A rocking table for liquid-filled trays hangs between two ball bearings. One short shaft at each end joins the table's bracket to its bearing; 300 are needed a year.

Datum is the bracket's outer face. Inward lies the bracket: aluminium, 12 mm thick, with a reamed 8 mm bore right through. Outward, the bearing begins at 2 mm. It measures 8 × 16 × 5 mm, and its inner ring is 10.6 mm across. The outer ring mustn't be touched, and the table must not drift sideways into the bearing.

The table rocks 9 degrees each way, 60 times a minute. If it jams, the drive's link pulls with 100 N close to one end; with half the table's weight that makes about 120 N on that shaft. Salty buffer can drip on it.

Buffer rules out plain steel, so the shaft is 303 stainless, turned from bar in two chuckings and passivated.

The inner end is 8.03 mm in diameter and 11 mm long. It presses into the 8 mm bore and stops short of the far face, so nothing protrudes. A collar 2 mm wide seats on the bracket and sets the bearing's distance. At 10.5 mm across it bears on the inner ring only.

The journal is 8.004 mm, a light press in the inner ring, so the ring can't creep as the table rocks. It is 6 mm long and passes the bearing by 1 mm. All leading edges have a 0.3 mm lead-in.

The bearing's middle is 4.5 mm from the bracket. There, 120 N gives 540 N mm, or about 11 MPa in an 8 mm section. Stiffness and the stock bearing set the diameter, not strength.

CAD program (build123d, mm):

```python
"""Stub shaft."""

from build123d import *

LEAD_IN = 0.3
SHAFT_D = 8
COLLAR_D = 10.5
COLLAR_L = 2
BEARING_W = 5
JOURNAL = SHAFT_D + 0.004
STUB_SEAT = SHAFT_D + 0.03
STUB_SEAT_L = 11


def outline(points, radius=0):
    with BuildSketch() as sketch:
        with BuildLine():
            Polyline(*points, close=True)
        make_face()
        if radius:
            fillet(sketch.vertices(), radius)
    return sketch.sketch


def turned(points):
    """A body of revolution about z, from (radius, z)."""
    with BuildPart() as body:
        with BuildSketch(Plane.XZ):
            add(outline(points))
        revolve(axis=Axis.Z)
    return body.part


seat, journal, end = STUB_SEAT / 2, JOURNAL / 2, COLLAR_L + BEARING_W + 1
with BuildPart() as stub:
    add(turned([(0, -STUB_SEAT_L), (seat - LEAD_IN, -STUB_SEAT_L), (seat, LEAD_IN - STUB_SEAT_L), (seat, 0), (COLLAR_D / 2, 0), (COLLAR_D / 2, COLLAR_L), (journal, COLLAR_L), (journal, end - LEAD_IN), (journal - LEAD_IN, end), (0, end)]))

result = stub.part
```
